At one end of a roller bed, a straight bar across the frame carries the two sleeves on which the next bed hangs. It passes through 8.4 mm holes in two 2.7 mm webs whose inner faces are 406.4 mm apart. Against the outside of each web it must hold a sleeve of 12 mm diameter, 8.4 mm bore and 8 mm length tight. A hook presses down on each sleeve with up to 1.5 kN, 3.6 mm from the web. The frame's flanges measure 457.2 mm over their edges and nothing may stick out past them. Eight thousand a year, for dry indoor use.

The holes and sleeves suit an 8 mm bar with M8 ends, so I cut it from straightened S235 wire, chamfer it, cut both threads with a die and zinc plate it. No turning is needed.

A nut on each side of each web fixes the bar; the outer one also clamps the sleeve. The threads are 36 mm long, which takes web, sleeve and both 8 mm nuts with about 5 mm to run inside. At 452 mm the bar shows 4 mm beyond the outer nuts and still ends 2.6 mm inside the flange edges.

The hook's load bends it at the web: 1,500 × 3.6 / 26.5 mm³ = 204 MPa in the thread core if the bar worked alone. That is close to the 235 MPa yield. The clamped sleeve takes a share, so I accept it, subject to a load test.

The part in CadQuery (millimetres):

```python
"""Coupling rod. M8 x 1.25 at both ends."""

import cadquery as cq

ROD_D = 8
ROD_L = 452
END_CHAMFER = 0.8

rod = (
    cq.Workplane("XY")
    .circle(ROD_D / 2)
    .extrude(ROD_L / 2, both=True)
    .faces("<Z or >Z")
    .edges()
    .chamfer(END_CHAMFER)
)

result = rod
```
